Design the outer body of a powered prosthetic forearm, 84 mm wide near the elbow and 52 mm round at the wrist, 278 mm from the elbow axis. Distances run from that axis. Two 4 mm frame plates, inner faces 48 mm apart, end at 191 mm and support the body; a bar at 54 mm takes two M4 screws, 22 mm apart, 31 mm below the axis. A 46 x 36 mm metal sleeve is bonded in at the wrist. An elbow ball of 34.5 mm radius turns inside the heel, and with it two rubber buffers on its outer side, which reach 29.7 mm from the axis and 28 mm from the middle. A snap-in hatch closes the top up to 163 mm. Underneath, a 45 mm drum at 146 mm and a 36 mm dial housing at 165 mm come through, and an 8 mm switch and charging socket sit at 111 mm. A cover under all of these is held to the body by two 2.2 mm tapping screws, at 80 and 190 mm. The hand carries 5 kg at 388 mm. Printer: 170 mm square, 300 mm high. Yearly: 20.

About 290 mm long, the body fits the printer only on end. I make it of PA12 with a 2 mm wall. Beyond the plates 5 kg bends it with 49 × 0.197 = 9.7 N m, which on a 60 mm tube is under 2 MPa, so I thicken it only where something is fastened or seated.

The plates' tips slide into two pockets with 0.3 to 1 mm of play, since print and plates will never match exactly. An M3 set screw in a threaded insert under each tip then draws the pocket's roof down onto the plate. Near the elbow two sunk M4 screws hold the body to the bar.

At the wrist the wall thickens round a 46.2 mm bore, which leaves 0.1 mm for glue. The heel is relieved inside, 0.6 mm clear of the ball's path. Small dimples below the top rim catch the hatch, and a solid pad carries switch and socket. The openings for drum and dial have 0.3 mm of play all round.

The model, in build123d:

```python
"""Forearm shell."""

import math
from bisect import bisect
from collections import namedtuple
from functools import cache
from itertools import accumulate
from build123d import *

FOREARM_LENGTH = 278
ALONG = Rot(Y=90) * Rot(Z=90)  # a round piece on the wrist axis: its x is outward, its y up
FOREARM_ROWS = [(-20, -40, 40, -35, 34, 2.6, -2), (0, -41, 41, -38, 36, 2.6, -2), (50, -42, 42, -42, 39, 2.4, -2), (96, -42, 42, -42, 38, 2.4, -2), (140, -38, 38, -41, 36, 2.3, -2),
                (185, -32, 32, -35, 32, 2.15, -1), (230, -28, 28, -28, 28, 2, 0), (FOREARM_LENGTH, -26, 26, -26, 26, 2, 0)]
SHELL_WALL = 2
EAR_R = 13
SEAM = 0.2
INSERT_LINE = [(163, 48), (160, 32), (143, 15), (111, 2), (55, -10), (0, -EAR_R)]
PITCH = {2: 0.4, 2.5: 0.45, 3: 0.5, 4: 0.7, 5: 0.8, 6: 1, 8: 1.25}
CLEAR = {2: 2.4, 2.5: 2.9, 3: 3.4, 4: 4.5, 5: 5.5, 6: 6.6}
SUNK = 2.24  # head of ISO 10642, in diameters
INSERT_LENGTH = 6
PILOT = {2.2: 1.7, 2.9: 2.3}  # for tapping screws in plastic
REAMED_LEAD = 0.3
UP, DOWN = (0, 0, 1), (0, 0, -1)
Drilling = namedtuple("Drilling", "kind d at along depth blind sink bore", defaults=(False, 0, None))


def clearance(m, at, along, depth, sunk=False, bore=None):
    return Drilling("drill", CLEAR[m], at, along, depth, sink=round(SUNK * m, 2) * sunk, bore=bore)


HOUSING_HALF = 22
PLATE_IN = 24
PLATE_THICK = 4
PLATE_OUT = PLATE_IN + PLATE_THICK
PLATE_TIP = [(166, -11), (191, -11), (191, 0.5), (126, 7)]  # the roof of a pocket in the shell lays the load of the hand on its upper edge
CROSS_BAR_AT, CROSS_BAR, CROSS_BAR_FOOT = (54, -23), (8, 12), -31  # the shell is screwed to it
BUFFER_R = 25.7
BUFFER_D = 8
BUFFER_LENGTH = 6
COVER_R = 34.5
COVER_EDGE_R = 31.8
COVER_HALF = 23.4
CRADLE_FLOOR = -19
HEEL_GAP = 0.6  # the shell's heel is relieved inside, this far round the path of the ball covers' rims and the buffers
POCKET_BLOCK, POCKET_AT, POCKET_PLAY = (24, 12, 20), (172, -4), (0.6, 1, 0.3)
TIP_SCREW_AT = (182, PLATE_IN + 1.7)
TIP_BOSS_D = 8
TIP_INSERT_HOLES = [Drilling("drill", 4, (TIP_SCREW_AT[0], side * TIP_SCREW_AT[1], PLATE_TIP[1][1] - 1 - INSERT_LENGTH), UP, INSERT_LENGTH + 1) for side in (-1, 1)]
HATCH_CATCHES = (30, 100, 140)
CATCH_DROP = 3
CATCH_DEPTH = 0.5
SHELL_SCREW, SHELL_SCREW_SPAN, SHELL_SCREW_HEAD, LAND_D = 4, 22, -40, 12
SHELL_SCREW_HOLES = [clearance(SHELL_SCREW, (CROSS_BAR_AT[0], side * SHELL_SCREW_SPAN / 2, SHELL_SCREW_HEAD), UP, CROSS_BAR_FOOT - SHELL_SCREW_HEAD, sunk=True) for side in (-1, 1)]
CROSS_BAR_FOOT_HOLES = [Drilling("tap", SHELL_SCREW, (*hole.at[:2], CROSS_BAR_FOOT), UP, CROSS_BAR[1]) for hole in SHELL_SCREW_HOLES]
SHELL_SCREW_WELLS = [Drilling("drill", SUNK * SHELL_SCREW + 0.3, hole.at, DOWN, 10) for hole in SHELL_SCREW_HOLES]
DRUM_AT = 146
DRUM_D = 45
DRUM_FLOOR = -29.6
DRUM_WEB = 1.2
SHEAVE_GROOVE = 1.6
SHEAVE_FLANGE = 1
DRUM_BOTTOM = DRUM_FLOOR - DRUM_WEB - SHEAVE_GROOVE - SHEAVE_FLANGE
PRINT_PLAY = 0.3
STAR_PITCH = 18
STAR_THICK = 2
DIAL_PIN = (2, 6)
DIAL_PIN_R = 3
DIAL_OUT = DIAL_PIN_R / math.tan(math.radians(STAR_PITCH / 2))
STAR_TOP = DRUM_BOTTOM - 0.2
STAR_BOTTOM = STAR_TOP - STAR_THICK
DIAL_DECK = STAR_BOTTOM - 0.1
BEZEL_D = 36
COVER_SCREWS = [(80, -43.2), (190, -35.4)]
COVER_BOSS = 7.5
PANEL_D = 8
PANEL_FACE = -39.5
PANEL_WALL = 4
SWITCH_AT = (111, 12)
JACK_AT = (111, 1)
PANEL_HOLES = [Drilling("drill", PANEL_D + PRINT_PLAY, (*p, PANEL_FACE - 6), UP, PANEL_WALL + 8, bore=(PANEL_D + 2.4, 6)) for p in (SWITCH_AT, JACK_AT)]
SLEEVE_D = 46
SLEEVE_LENGTH = 36


def superellipse(turn, power):
    return [math.copysign(abs(v) ** (2 / power), v) if abs(v) > 1e-9 else 0 for v in (math.cos(turn), math.sin(turn))]


def section(x, y0, y1, z0, z1, n, mid):
    """The outline across X at x: y0 to y1 wide at height mid, z0 to z1 high; n is its fullness above and below."""
    y, half, edges = (y0 + y1) / 2, (y1 - y0) / 2, []
    for high, power in zip((z1 - mid, z0 - mid), n):
        fine = [Vector(x, y + half * c, mid + high * s) for c, s in (superellipse(k * math.pi / 120, power) for k in range(121))]
        run = [0, *accumulate((b - a).length for a, b in zip(fine, fine[1:]))]
        spots = [(bisect(run, s := run[-1] * k / 12) - 1, s) for k in range(1, 12)]
        points = [fine[0], *(fine[i] + (fine[i + 1] - fine[i]) * ((s - run[i]) / (run[i + 1] - run[i])) for i, s in spots), fine[-1]]
        ways = [Vector(0, 0, math.copysign(run[-1] / 12, way * high)) for way in (1, -1)]
        edges.append(Edge.make_spline(points, ways, parameters=list(range(13)), scale=False))
    return Wire(edges)


def even(rows, count=22):
    """Rows at even steps, on curves that pass through the given ones and never overshoot them."""
    flat = [(*r[:5], *(r[5] if isinstance(r[5], tuple) else (r[5], r[5])), r[6]) for r in rows]
    steps = [math.hypot(b[0] - a[0], max(abs(v - u) for u, v in zip(a[1:5], b[1:5]))) for a, b in zip(flat, flat[1:])]
    rates = [[(v - u) / h for u, v in zip(a, b)] for a, b, h in zip(flat, flat[1:], steps)]
    slopes = [rates[0], *([2 * p * q / (p + q) if p * q > 0 else 0 for p, q in zip(a, b)] for a, b in zip(rates, rates[1:])), rates[-1]]
    out = []
    for i in range(count):
        s, k = i * sum(steps) / (count - 1), 0
        while k < len(steps) - 1 and s > steps[k]:
            s, k = s - steps[k], k + 1
        t, h = s / steps[k], steps[k]
        r = [(1 + 2 * t) * (1 - t) ** 2 * a + t * (1 - t) ** 2 * h * p + t * t * (3 - 2 * t) * b + t * t * (t - 1) * h * q for a, b, p, q in zip(flat[k], flat[k + 1], slopes[k], slopes[k + 1])]
        out.append((*r[:5], (r[5], r[6]), r[7]))
    return out


def body(rows, depth=0.0, at=Plane.XY):
    """A smooth solid along X through the rows, or the one that lies depth under its skin."""
    rows, inset = even(rows), []
    for k, r in enumerate(rows):
        a, b = rows[max(k - 1, 0)], rows[min(k + 1, len(rows) - 1)]
        lean = math.atan2((a[4] - a[3]) - (b[4] - b[3]), 2 * (b[0] - a[0]))
        side = depth * math.cos(lean)
        inset.append((r[0] - depth * math.sin(lean), r[1] + side, r[2] - side, r[3] + side, r[4] - side, *r[5:]))
    return Solid.make_loft([at * section(*r) for r in inset])


@cache
def forearm_skin(depth=0.0):
    """It runs a little past the wrist, where the shell is cut square."""
    return body([*FOREARM_ROWS, (FOREARM_LENGTH + 5, *FOREARM_ROWS[-1][1:])], depth)


BELOW = (Align.CENTER, Align.CENTER, Align.MAX)


def chamfered(profile):
    """The corners (diameter, z) of a turned profile; a third number chamfers that corner."""
    corners = []
    for before, here, after in zip(profile[-1:] + profile[:-1], profile, profile[1:] + profile[:1]):
        spot = Vector(here[0] / 2, here[1])
        ways = [(Vector(p[0] / 2, p[1]) - spot).normalized() * here[2] for p in (before, after)] if len(here) > 2 else [Vector()]
        corners += [(2 * (spot + way).X, (spot + way).Y) for way in ways]
    return corners


def half_section(profile):
    return Face(Wire.make_polygon([(d / 2, 0, z) for d, z in chamfered(profile)]))


def pilot_depth(hole):
    """How deep the drill goes at its full size."""
    return hole.depth + (2.5 * PITCH[hole.d] if hole.kind == "tap" else 0.5 if hole.kind == "ream" else 0) * hole.blind


def pilot_d(hole):
    return round(hole.d - PITCH[hole.d], 2) if hole.kind == "tap" else (round(hole.d - 0.2, 1) if hole.d < 13 else hole.d - 0.25) if hole.kind == "ream" else hole.d


def sink_d(hole):
    """The countersink, or the lead-in of a reamed hole."""
    return hole.sink or round(hole.d + 2 * REAMED_LEAD, 1) * (hole.kind == "ream")


def drill(holes):
    """Cuts holes into the piece that is being built."""
    for hole in holes:
        top = hole.bore[0] if hole.bore else sink_d(hole) or hole.d
        profile = [(0, 0), (top, 0), *([(top, -hole.bore[1]), (hole.d, -hole.bore[1])] if hole.bore else [(hole.d, (hole.d - top) / 2)] if sink_d(hole) else []), (hole.d, -hole.depth)]
        if hole.blind and hole.kind != "drill":
            profile += [(pilot_d(hole), -hole.depth), (pilot_d(hole), -pilot_depth(hole))]
        profile.append((0, -pilot_depth(hole) - 0.3 * pilot_d(hole) * hole.blind))
        add(Solid.revolve(half_section(profile), 360, Axis.Z).moved(Location(Plane(hole.at, z_dir=-Vector(hole.along)))), mode=Mode.SUBTRACT)


def side_region(edges):
    """A region drawn in the forearm's side view, right through it."""
    return Solid.extrude(Face(Wire(edges)).moved(Pos(0, -60, 0)), (0, 120, 0))


def side_line(line):
    points = [Vector(x, 0, z) for x, z in line]
    return Edge.make_spline(points, [(points[1] - points[0]).normalized(), Vector(-1, 0, 0)], scale=False)


def side_polyline(*corners):
    points = [Vector(x, 0, z) for x, z in corners]
    return [Edge.make_line(a, b) for a, b in zip(points, points[1:])]


@cache
def hatch_catches():
    """On the shell's inner face, below the seam: y runs toward the seam, z into the room."""
    seam, skin, frames = side_line(INSERT_LINE), forearm_skin(SHELL_WALL), []
    for x in HATCH_CATCHES:
        share = min((k / 200 for k in range(201)), key=lambda t: abs((seam @ t).X - x))
        upward = Vector(0, 1, 0).cross(seam % share)
        hits = [hit for face in skin.faces() for hit in face.find_intersection_points(Axis(seam @ share - upward * CATCH_DROP, (0, 1, 0)))]
        frames += [Location(Plane(point, x_dir=normal.cross(upward), z_dir=-normal)) for point, normal in hits]
    return frames


def heel_relief():
    """Half the section of the room that the ball covers' rims and the buffers turn in: x from the elbow's axis, y along it."""
    crown = Edge.make_three_point_arc((COVER_EDGE_R, -COVER_HALF), (COVER_R, 0), (COVER_EDGE_R, COVER_HALF))
    rims, buffer_end = [crown @ share for share in (0, 0.1, 0.9, 1)], HOUSING_HALF + BUFFER_LENGTH
    with BuildSketch() as relief:
        Polygon(*rims, (BUFFER_R + BUFFER_D / 2, buffer_end), (0, buffer_end), (0, -COVER_HALF), align=None)
        offset(amount=HEEL_GAP)
        split(bisect_by=Plane.YZ)
    return relief.sketch


seam = side_line(INSERT_LINE).moved(Pos(SEAM, 0, 0))  # the hatch lies on this rim, with play at its front end
start, end = seam @ 0, seam @ 1
heel = Edge.make_three_point_arc(end, (-9, 0, -19), (-12, 0, -30))
region = side_region([seam, heel, *side_polyline((-12, -30), (-12, -50), (FOREARM_LENGTH, -50), (FOREARM_LENGTH, start.Z), (start.X, start.Z))])
(root, _, nose, roof_start), (under, beyond, beside) = map(Vector, PLATE_TIP), POCKET_PLAY
roof_end = nose + (nose - roof_start).normalized() * beyond
with BuildPart() as lands:
    with Locations(*((*hole.at[:2], root.Y) for hole in TIP_INSERT_HOLES)):
        Cylinder(TIP_BOSS_D / 2, 20, align=BELOW)
    with Locations((DRUM_AT + DIAL_OUT, 0, STAR_TOP)):
        Cylinder(BEZEL_D / 2 + SHELL_WALL, 10, align=BELOW)  # keeps the dial's flange in its seat
    with Locations((POCKET_AT[0], 0, POCKET_AT[1])), GridLocations(1, 2 * PLATE_IN - 1 + POCKET_BLOCK[1], 1, 2):
        Box(*POCKET_BLOCK, align=(Align.MIN, Align.CENTER, Align.CENTER))
    with Locations(*(hole.at for hole in CROSS_BAR_FOOT_HOLES)):
        Cylinder(LAND_D / 2, 14, align=BELOW)
    with Locations(*((x, 0, z + COVER_BOSS) for x, z in COVER_SCREWS)):
        Cylinder(3.5, 10, align=BELOW)
    with Locations((SWITCH_AT[0], (SWITCH_AT[1] + JACK_AT[1]) / 2, PANEL_FACE + PANEL_WALL)):
        Box(PANEL_D + 4, SWITCH_AT[1] - JACK_AT[1] + PANEL_D + 4, 10, align=BELOW)
    with Locations(Pos(FOREARM_LENGTH + 1, 0, 0) * ALONG):
        Cylinder(SLEEVE_D, SLEEVE_LENGTH + 1, align=BELOW)
with BuildPart() as shell:
    add((forearm_skin() - (forearm_skin(SHELL_WALL) - lands.part)) & region)
    with Locations(Pos(FOREARM_LENGTH, 0, 0) * ALONG):
        Cylinder(SLEEVE_D / 2 + 0.1, 2 * SLEEVE_LENGTH + 2, mode=Mode.SUBTRACT)
    with BuildSketch(Plane.XZ):
        Polygon((root.X, root.Y - under), (roof_end.X, root.Y - under), roof_end, roof_start, align=None)
    extrude(amount=PLATE_OUT + beside, both=True, mode=Mode.SUBTRACT)
    revolve(heel_relief(), Axis.Y, 180, mode=Mode.SUBTRACT)
    for x, d, top in ((0, DRUM_D, CRADLE_FLOOR), (DIAL_OUT, 2 * (DIAL_PIN_R + DIAL_PIN[0]), CRADLE_FLOOR), (DIAL_OUT, BEZEL_D, DIAL_DECK + 0.1)):
        with Locations((DRUM_AT + x, 0, top)):
            Cylinder(d / 2 + PRINT_PLAY, 30, align=BELOW, mode=Mode.SUBTRACT)
    drill([*TIP_INSERT_HOLES, *(Drilling("drill", hole.d + 0.4, hole.at, DOWN, 15) for hole in TIP_INSERT_HOLES)])
    with Locations(*hatch_catches()):
        Box(3, 3, 2 * CATCH_DEPTH + 0.4, mode=Mode.SUBTRACT)
    drill([*SHELL_SCREW_HOLES, *SHELL_SCREW_WELLS, *(Drilling("drill", PILOT[2.2], (x, 0, z), UP, COVER_BOSS) for x, z in COVER_SCREWS)])
    drill(PANEL_HOLES)

result = shell.part
```
